A bronze drive block, 40 mm wide, 35 mm high and 30 mm thick, pushes a welded carriage to and fro through this arm while it also slides up and down in it. Taking the underside of the carriage's flat crossbars as zero height and the block's middle as zero length, the block's centre moves between 31 and 115 mm below; the two crossbars to fix to are 60 x 20 mm, lying flat from -62 to -2 mm and from 286 to 346 mm, and bed ribs lie 73 mm above zero. A jam puts up to 15 kN on the block near its lowest place, crumbs fall on it, and ten are needed a year.

The arm is a fork, open at the bottom so that the carriage can be lowered over the block. I cut it by laser from 20 mm S235, which welds to the crossbars, and mill only the slot, 40.1 mm wide. It runs from 8 mm to 150 mm below zero. The block stays fully inside at its lowest, with 17 mm of leg below it.

A 60.4 x 20.4 mm window lets the arm thread on to the first crossbar. A tail runs to the second and is welded under and beside it, so the pull doesn't twist one bar alone.

At the slot's root the left leg is the slimmer, 56 mm wide. With the whole 15 kN on it, 107 mm below the slot's root, it sees 15 000 x 107/(20 x 56²/6) = 154 MPa. Above that the window leaves only 14 mm outside the crossbar, so the weld to the crossbar has to carry the moment. The right leg widens toward the tail. Four 9 mm holes clamp the plate down for milling.

The part in CadQuery (millimetres):

```python
"""Carriage arm. A fork that is threaded on the first crossbar and reaches to the second.

y is up: the underside of the crossbars lies at y = 681, and the block's middle at x = 0."""

from math import cos, radians, sin
import cadquery as cq


def polar(centre, radius, angle):
    return centre[0] + radius * cos(radians(angle)), centre[1] + radius * sin(radians(angle))


CLEAR = {3: 3.4, 4: 4.5, 5: 5.5, 6: 6.6, 8: 9, 10: 11, 12: 13.5, 16: 17.5}
PLAY = 0.1
TIMING = (0, 304)
ARM_T = 20
THROW = 42
CARRIAGE_PHASE = 90
CARRIAGE_ECCENTRIC = polar(TIMING, THROW, CARRIAGE_PHASE)
CARRIAGE_STRAP = 304
SLIDE_W = 40
SLIDE_L = 35
SLIDE_CORNER = 5
CARRIAGE_PIN = polar(CARRIAGE_ECCENTRIC, CARRIAGE_STRAP, CARRIAGE_PHASE)
GUIDE_Z = 652
BUSH_BLOCKS = (-42, 630)
BUSH_BLOCK = 60
PAD = 1
BEAM_Z = GUIDE_Z + BUSH_BLOCK / 2 - PAD
CROSS_W, CROSS_T, CROSS_OFFSET = 60, 20, 10
CUT_X = 316


def outline(*corners):
    """A polygon; a third number rounds that corner."""
    points = [c[:2] for c in corners]
    sketch = cq.Sketch().polygon(points + points[:1])
    for corner in corners:
        if len(corner) > 2:
            nearest = cq.selectors.NearestToPointSelector((*corner[:2], 0))
            sketch = sketch.vertices(nearest).fillet(corner[2]).reset()
    return sketch


FORK_FOOT, FORK_CLAMPS = CARRIAGE_PIN[1] - 2 * THROW - SLIDE_L, [(-48, 560), (48, 560), (70, 690), (250, 666)]  # the holes hold it down for milling


def fork_slot():
    """Along y, for a slide block whose middle goes from first to last."""
    first, last = FORK_FOOT - SLIDE_L / 2, CARRIAGE_PIN[1]
    return (
        cq.Workplane("XY")
        .center(0, (first + last) / 2)
        .rect(SLIDE_W + PLAY, last - first + SLIDE_L + 2 * (SLIDE_CORNER + 0.5))
        .extrude(ARM_T)
        .edges("|Z")
        .fillet(SLIDE_CORNER + 0.5)
    )


member, top, (left, right) = BUSH_BLOCKS[0] + CROSS_OFFSET, BEAM_Z + CROSS_T, (CUT_X - CROSS_W / 2, CUT_X + CROSS_W / 2)
profile = outline(
    (-76, FORK_FOOT, 10),
    (70, FORK_FOOT, 15),
    (130, BEAM_Z - 32, 40),
    (right, BEAM_Z - 32, 10),
    (right, BEAM_Z),
    (left, BEAM_Z),
    (left, top),
    (130, top, 40),
    (50, top + 32, 40),
    (-76, top + 32, 10),
)
arm = (
    cq.Workplane("XY")
    .placeSketch(profile)
    .extrude(ARM_T)
    .cut(fork_slot())
    .moveTo(member - CROSS_W / 2, BEAM_Z)
    .rect(CROSS_W + 0.4, CROSS_T + 0.4, centered=False)
    .cutThruAll()
    .pushPoints(FORK_CLAMPS)
    .circle(CLEAR[8] / 2)
    .cutThruAll()
)

result = arm
```
